A desktop camera shaped as a standing figure needs the visible top of its round foot. Datum: desk at z 0, foot's centre, y to the rear; mm.
1. Two boots stand at x ±17.3 with soles at z 13. Each is 30.6 wide and reaches 19.4 forward and 16.8 back. Screws of 2 mm enter them from below at y -15.5 and 13.
2. Leads with plugs of up to 11 x 2.8 come down through the middle of each sole.
3. A cover disc, 93.8 across, closes the underside from z 1 to 2.6. Its three 2 mm screws lie on radius 39 at 30, 150 and 270 degrees, and its bosses end at z 5.
4. The cover's pads lie on radius 42 at 0, ±67.5, ±112.5 and 180 degrees.
5. A USB-C socket, 8.9 x 3.2, has its mouth at y 44.5, z 7.7. The plug's grip is 12.35 x 6.5. The board's top is at z 6.1, its screws at x ±9.3, y 36.3.
6. The boots press down with 50 N.
7. Footprint: 110 at most. Yearly need: 100,000.

The part is an open shell with many bosses on one side, so I mould it in ABS with walls of about 1.8 mm and pull it straight up and down.

Each boot stands in a pocket 1 mm deep with 0.3 mm round it, which locates the figure before the screws go in. The floor under the boots is 1.6 mm. A slot of 13 x 5.5 mm in each pocket passes the plugs.

Ten thin ribs run down inside the rim and end 0.2 mm above the cover. Six of them stand over the pads and support the cover there once a push bends it by that gap.

The plug's recess is 14.5 mm wide and open at the top, so the mould's main halves form it. Only the socket's mouth, through a 1 mm wall, needs a slide. Bosses for cover and board hang from the ceiling, so all those screws go in from below.

The part in CadQuery (millimetres):

```python
"""Base top."""

from math import cos, radians, sin, tan
import cadquery as cq

SIDES = (1, -1)
FRONT, REAR = -1, 1
DRAFT = 0.7  # ribs, bosses and the plug's recess
PILOT = 1.6
CLEAR = 2.4
BOSS = 4.4
BOARD = 1.2  # thickness of the boards
BASE_R, BASE_WALL = 49, 1.8
BASE_Z, CREASE_Z, BASE_TOP = 1, 7.3, 14
BASE_SKIN = [(0, BASE_Z), (BASE_R, BASE_Z), (48.8, CREASE_Z), (47, 10.2, 44.6, 12.8), (43.2, 13.7, 41.6, BASE_TOP), (0, BASE_TOP)]
CEILING = BASE_TOP - BASE_WALL
BASE_ROOM = [(0, 0), (47.2, 0), (47, 6.8), (45.4, 9.2, 43.3, 11.5), (42.4, 12, 41.5, CEILING), (0, CEILING)]
COVER_T = 1.6
COVER_BOSS_Z = 5
COVER_SCREWS = [(39 * cos(radians(a)), 39 * sin(radians(a))) for a in (30, 150, 270)]
PAD_ANGLES = (0, 67.5, 112.5, 180, 247.5, 292.5)
BASE_RIB_ANGLES = (*PAD_ANGLES, 45, 135, 215, 325)
USB_W = 8.9
USB_H = 3.2
USB_Y, USB_Z, USB_WALL = 44.5, 7.7, 1
USB_RECESS, USB_SILL, USB_EDGE = 14.5, 4.2, 0.5  # clears a USB Type-C plug's grip of 12.35 x 6.5
USB_BOARD_Y = 32.3
USB_BOARD_Z = USB_Z - USB_H / 2 - BOARD
USB_HOLES = [(s * 9.3, 4) for s in SIDES]
SOLE_Z = 13
BOOT_X = 17.3
BOOT_R = 15.3
BOOT_STRETCH = {FRONT: 1.27, REAR: 1.1}
BOOT_SCREW_Y = {FRONT: -15.5, REAR: 13}
LEAD_SLOT = (13, 5.5)


def turned(points, at=(0, 0, 0)):
    """An outline of (radius, height) revolved about the vertical axis. A point of four numbers is an arc through the first two to the last two."""
    profile = cq.Workplane("XZ", origin=at).moveTo(*points[0])
    for point in points[1:]:
        if len(point) == 4:
            profile = profile.threePointArc(point[:2], point[2:])
        else:
            profile = profile.lineTo(*point)
    return profile.close().revolve(360, (0, 0, 0), (0, 1, 0))


def peg(at, d, length):
    """A round boss of diameter d at its tip, which widens upwards."""
    return cq.Solid.makeCone(d / 2, d / 2 + length * tan(radians(DRAFT)), length, cq.Vector(*at), cq.Vector(0, 0, 1))


def rib(at, w, h, length):
    """A rib or notch of w (along x) by h at its tip, which widens upwards."""
    x, y, z = at
    grow = 2 * length * tan(radians(DRAFT))
    return cq.Workplane("XY", origin=(x, y, z + length)).rect(w + grow, h + grow).extrude(-length, taper=DRAFT)


def pilot(at, depth, d=PILOT):
    """The hole for a tapping screw, with lead-in and draft; past the screw it cores out the boss."""
    r = d / 2
    return turned([(0, -0.2), (r + 0.4, -0.2), (r, 0.3), (r - depth * tan(radians(0.55)), depth), (0, depth)], at)


def boot_print(grow, z, length):
    """The outline of both boots' soles, grown, as two pads."""
    r = BOOT_R + grow
    return (
        cq.Workplane("XY", origin=(0, 0, z))
        .moveTo(BOOT_X - r, 0)
        .ellipseArc(r, BOOT_R * BOOT_STRETCH[FRONT] + grow, 180, 360)
        .ellipseArc(r, BOOT_R * BOOT_STRETCH[REAR] + grow, 0, 180)
        .close()
        .extrude(length)
        .mirror("YZ", union=True)
    )


def usb_mouth(grow, y, length):
    """The outline of a USB Type-C receptacle, grown, from y to the rear."""
    return (
        cq.Workplane("XZ", origin=(0, y, USB_Z))
        .slot2D(USB_W + 2 * grow, USB_H + 2 * grow)
        .extrude(-length)
    )


def usb_recess(grow):
    return (
        rib((0, USB_Y + 6, USB_SILL - grow), USB_RECESS + 2 * grow, 12 + 2 * grow, 14)
        .faces("<Z")
        .edges("|Y")
        .fillet(1.5 + grow)
    )


def make_base_top():
    bosses = [(x, y, COVER_BOSS_Z) for x, y in COVER_SCREWS] + [(x, USB_BOARD_Y + y, USB_BOARD_Z + BOARD) for x, y in USB_HOLES]

    room = turned(BASE_ROOM).cut(boot_print(1.6, SOLE_Z - COVER_T, 3)).cut(usb_recess(USB_WALL))
    for at in bosses:
        room = room.cut(peg(at, BOSS, 9))
    rim_rib = rib((BASE_R - 4.8, 0, BASE_Z + COVER_T + 0.2), 8.4, 0.95, 11)
    for angle in BASE_RIB_ANGLES:  # ribs over the cover's rim and the pads
        room = room.cut(rim_rib.rotate((0, 0, 0), (0, 0, 1), angle))

    base = (
        turned(BASE_SKIN)
        .cut(usb_recess(0))
        .edges()
        .filter(lambda edge: edge.Center().y > USB_Y + 0.1 and edge.geomType() != "LINE")
        .fillet(USB_EDGE)
    )
    base = base.cut(room).cut(boot_print(0.3, SOLE_Z, 3)).cut(usb_mouth(0.2, USB_Y - USB_WALL - 0.5, 3))

    sole = cq.Workplane("XY", origin=(0, 0, SOLE_Z))
    screws = [(s * BOOT_X, y) for s in SIDES for y in BOOT_SCREW_Y.values()]
    base = base.cut(sole.pushPoints(screws).circle(CLEAR / 2 + 0.1).extrude(-3))
    base = base.cut(sole.pushPoints([(s * BOOT_X, 0) for s in SIDES]).slot2D(*LEAD_SLOT, 90).extrude(-3))
    for at in bosses:
        base = base.cut(pilot(at, CEILING - at[2]))
    return base


result = make_base_top()
```
